Thirty litres of crop spray, on a drone. The datum is the ground under the craft, x forward, y left, z up.

The tank drops through a frame opening from x = -186 to 152 and |y| ≤ 162, at z = 426 to 470; its rear corners are cut off by 40 mm. It rests on three load cells, tops at z = 503, with M5 screws from below at (68, ±161), (104, ±161) and (-185, ±18).

Pumps bolt to walls at y = ±92, with M5 at (x, z) = (39, 288) and (-21, 332); each pump with its inlet fills z = 219 to 340 and x = -38 to 64. On the floor, at z = 152, hang a flow meter (M5 at x = -78, y = ±28), a level switch (M5 at 82, -19) and an outlet neck for a 50 mm hole at (20, 0). The filler neck needs a 119 mm hole on top, tilted 17° backward. Ahead of the tank the battery's latch stands on the frame, from x = 155 forward, |y| ≤ 36 and up to z = 524.

Farm chemicals, sun and vibration. 300 a year.

This is one hollow body with undercut sides, needed 300 times a year. Blow moulding would make it too, but the tool costs far more, so I rotomould it in HDPE, which stands up to farm chemicals. The mould parts on the plane of symmetry. The wall is 3.5 mm, and edges are rounded by 14 mm above and 28 mm on the belly, so that the powder covers them evenly.

The belly passes the frame with 4 mm to spare in front, 28 mm behind and at least 18 mm at the sides. Above the frame the tank widens into a shoulder that lies on the three cells. Its front face there, at x = 153, stays 2 mm clear of the battery's latch. Three supports can't rock, and each carries about 100 N of liquid. I estimate the volume at 34 L, so 30 L leaves some air.

The pump recesses are moulded in, with flat floors for the pumps' feet. The filler stands on a raised 139 mm collar with its 119 mm mouth. All openings are cut after moulding, including 7 mm holes for sealed rivet nuts, since this wall can't hold a thread.

The part in CadQuery (millimetres):

```python
"""Tank."""

import math
import cadquery as cq

FRAME_X = 63
HALF_LENGTH, HALF_WIDTH = 262, 175  # to the corners, where the axes of rail, cross member and arm meet
REAR_X = FRAME_X - HALF_LENGTH
TANK_WALL, TANK_R, TANK_SEAT, TANK_FLOOR, RECESS_Y = 3.5, 14, 503, 152, 92
FILLER = (-134, 0, 617)
FILLER_TILT = 17
SUMP_MOUTH = 50
COLLAR_D, COLLAR_H, COLLAR_MOUTH = 139, 9, 119  # the threaded neck is spin-welded into this collar
SUMP_X = 20
SWITCH_X = 82
SWITCH_TAB = 19
TANK_TOP = [((0, 0, TANK_SEAT), (0, 0, -1)), ((0, 0, 616), (0, 0, 1)), ((0, 0, 616), (0.19, 0, 1)), (FILLER, (-math.tan(math.radians(FILLER_TILT)), 0, 1)),
            ((153, 0, 0), (1, 0, 0)), ((-220, 0, 0), (-1, 0, 0)), ((100, 198, 0), (-0.13, 1, 0)), ((153, 132, 0), (1, 0.7, 0)), ((-220, 74, 0), (-1, 0.9, 0)),
            ((-60, 180, 580), (0.08, 0.5, 1)), ((-160, 140, 578), (-0.3, 0.45, 1)), ((-130, 170, 523), (-0.16, 0.7, -1))]
TANK_BELLY = [((0, 0, 560), (0, 0, 1)), ((0, 0, TANK_FLOOR), (0, 0, -1)), ((148, 0, 0), (1, 0, 0)), ((-158, 0, 0), (-1, 0, 0)), ((0, 138, 0), (-0.04, 1, 0)),
              ((148, 90, 0), (1, 0.65, 0)), ((-158, 80, 0), (-1, 1.1, 0)), ((-158, 0, 235), (-1, 0, -0.62)), ((148, 0, 195), (1, 0, -0.6)), ((0, 141, 245), (0, 1, -0.42))]
PUMP_RECESS = [((0, RECESS_Y, 0), (0, -1, 0)), ((0, 175, 0), (0, 1, 0)), ((72, RECESS_Y, 0), (1, -0.2, 0)), ((-56, RECESS_Y, 0), (-1, -0.3, 0)), ((0, RECESS_Y, 352), (0, -0.3, 1)), ((0, RECESS_Y, 215), (0, -0.3, -1))]
LOAD_CELLS = [(86, -HALF_WIDTH), (86, HALF_WIDTH), (REAR_X, 0)]
CELL_TURNS = (180, 0, 90)
CELL_SCREWS = [(-18, -14), (18, -14)]
INSERT_D = 7
PUMP_X = 8
PUMP_Z = 248
PUMP_SCREWS = [(31, 40), (-29, 84)]
METER_X = -76
METER_SCREWS = [(-2, -28), (-2, 28)]


def facing(spot, out):
    """The workplane at a spot, square to the outward direction."""
    return cq.Workplane(cq.Plane(cq.Vector(*spot), None, cq.Vector(*out)))


def faceted(faces, radius, wall=0, paired=True):
    """The convex body inside the faces, all edges rounded; with wall, the body that lies so far inside it."""
    core = cq.Workplane("XY").box(1600, 1600, 1600)
    for (x, y, z), (a, b, c) in faces:
        for side in (1, -1) if b and paired else (1,):
            inside = facing((x, side * y, z), (a, side * b, c)).workplane(offset=-radius).rect(5000, 5000).extrude(-5000)
            core = core.intersect(inside)
    hollow = core.solids().val().shell([], radius - wall, kind="arc")
    skin = max(hollow.Shells(), key=lambda shell: shell.Area())
    return cq.Workplane(obj=cq.Solid.makeSolid(skin))


def on_both(first, second):
    """Edge filter: the edges along which the surfaces of two bodies cross."""
    skins = [cq.Compound.makeCompound(body.shells().vals()) for body in (first, second)]

    def crossing(edge):
        middle = cq.Vertex.makeVertex(*edge.positionAt(0.5).toTuple())
        return all(skin.distance(middle) < 0.01 for skin in skins)

    return crossing


FILLER_AT = facing(FILLER, (-math.tan(math.radians(FILLER_TILT)), 0, 1))
CELL_TOPS = [cq.Location(cq.Vector(x, y, TANK_SEAT), cq.Vector(0, 0, 1), turn) for (x, y), turn in zip(LOAD_CELLS, CELL_TURNS)]


def tank_body(wall=0):
    """The closed moulding; with wall, the room in it."""
    top = faceted(TANK_TOP, TANK_R, wall)
    collar = FILLER_AT.workplane(offset=COLLAR_H - wall).circle(COLLAR_D / 2 - wall).extrude(-COLLAR_H - 30)
    body = top.union(collar).edges().filter(on_both(top, collar)).fillet(2 + wall)
    body = body.faces(">Z").edges().fillet(6 - wall)

    belly = faceted(TANK_BELLY, 2 * TANK_R, wall)
    body = body.union(belly).edges().filter(on_both(body, belly)).fillet(3 + wall)

    recesses = faceted(PUMP_RECESS, TANK_R, -wall, paired=False).mirror("XZ", union=True)
    return body.cut(recesses).edges().filter(on_both(body, recesses)).fillet(9 - wall)


def tank_inserts():
    """Place and outward direction of each rivet nut."""
    return ([(tuple(round(v, 3) for v in (top * cq.Location(cq.Vector(x, y, 0))).toTuple()[0]), (0, 0, -1)) for top in CELL_TOPS for x, y in CELL_SCREWS]
            + [((METER_X + x, y, TANK_FLOOR), (0, 0, -1)) for x, y in METER_SCREWS]
            + [((PUMP_X + x, s * RECESS_Y, PUMP_Z + z), (0, s, 0)) for s in (-1, 1) for x, z in PUMP_SCREWS] + [((SWITCH_X, -SWITCH_TAB, TANK_FLOOR), (0, 0, -1))])


part = tank_body().cut(tank_body(TANK_WALL))
part = part.cut(FILLER_AT.workplane(offset=COLLAR_H).circle(COLLAR_MOUTH / 2).extrude(-TANK_WALL - 1))
part = part.cut(cq.Workplane("XY", origin=(SUMP_X, 0, TANK_FLOOR)).circle(SUMP_MOUTH / 2).extrude(TANK_WALL + 1))
for spot, out in tank_inserts():
    part = part.cut(facing(spot, out).circle(INSERT_D / 2).extrude(-TANK_WALL - 1))

result = part
```
